- Holds a ball screw's steel nut in the bore of an aluminium carriage, also when both run warm.
- Depths from the carriage's end face: thread 26 x 1 down to 9 mm, then 25 mm bore to 11 mm, then 24 mm bore to a shoulder at 68 mm.
- The nut, 24 mm across and 36 mm long, rests on that shoulder.
- A 12 mm screw turns through the middle.
- At the end of travel a rubber-like buffer, 26 outside and 16 inside, meets the end face; nothing may stand out there.
- Thrust on the nut: 2,100 N either way.
- 400 a year.

The nut's near face lies 68 − 36 = 32 mm deep, but the thread ends at 9 mm. The part is therefore a 32 mm ring with a long plain nose, flush with the carriage where the buffer strikes.

I turn it from 6061-T6. An aluminium nose grows with the carriage, so only the 36 mm of steel nut lags, by 0.4 µm per degree. A steel nose would lag too. Black anodising keeps the aluminium threads from galling.

The nose is 23.6 mm across, to pass the 24 mm bore, and the 17 mm bore clears the screw by 2.5 mm all round. About 6.8 mm of full thread engages. At 20 N m the clamp is 20 / (0.2 x 0.026) = 3.8 kN cold, above the thrust; what is left of it warm must be tested. Four 2 mm holes take a pin spanner and leave nothing standing above the face.

The part in CadQuery (millimetres):

```python
"""Nut retainer. Of aluminium, so that its long nose grows with the carriage and keeps the nut clamped when warm. Its thread is anodised against galling.
z runs from the nose's end, on the nut, out to the carriage's end face at z = 32."""

import math
import cadquery as cq

NUT_L, NUT_SEAT = 36, 68
RETAINER_THREAD = 26

thread = RETAINER_THREAD

bore, length, nose, nose_l, count = 17, NUT_SEAT - NUT_L, 23.6, 24, 4  # bore, length, diameter and length of the nose, spanner holes
pin_d, pin_depth = 2, 3

ring = (
    cq.Workplane("XZ")
    .polyline([
        (bore / 2, 0),
        (nose / 2, 0),
        (nose / 2, nose_l),
        (thread / 2, nose_l + 1.2),
        (thread / 2, length),
        (bore / 2, length),
    ])
    .close()
    .revolve(360, (0, 0), (0, 1))
)

# spanner holes, with the drill's conical tip
tip = pin_depth + pin_d / 2 * math.tan(math.radians(20))
drill = (
    cq.Workplane("XZ")
    .polyline([(0, 0), (pin_d / 2, 0), (pin_d / 2, -pin_depth), (0, -tip)])
    .close()
    .revolve(360, (0, 0), (0, 1))
)
pins = (
    cq.Workplane("XY", origin=(0, 0, length))
    .polarArray((bore + thread - 1) / 4, 0, 360, count)
    .eachpoint(lambda loc: drill.val().moved(loc), True)
)

result = ring.cut(pins)
```
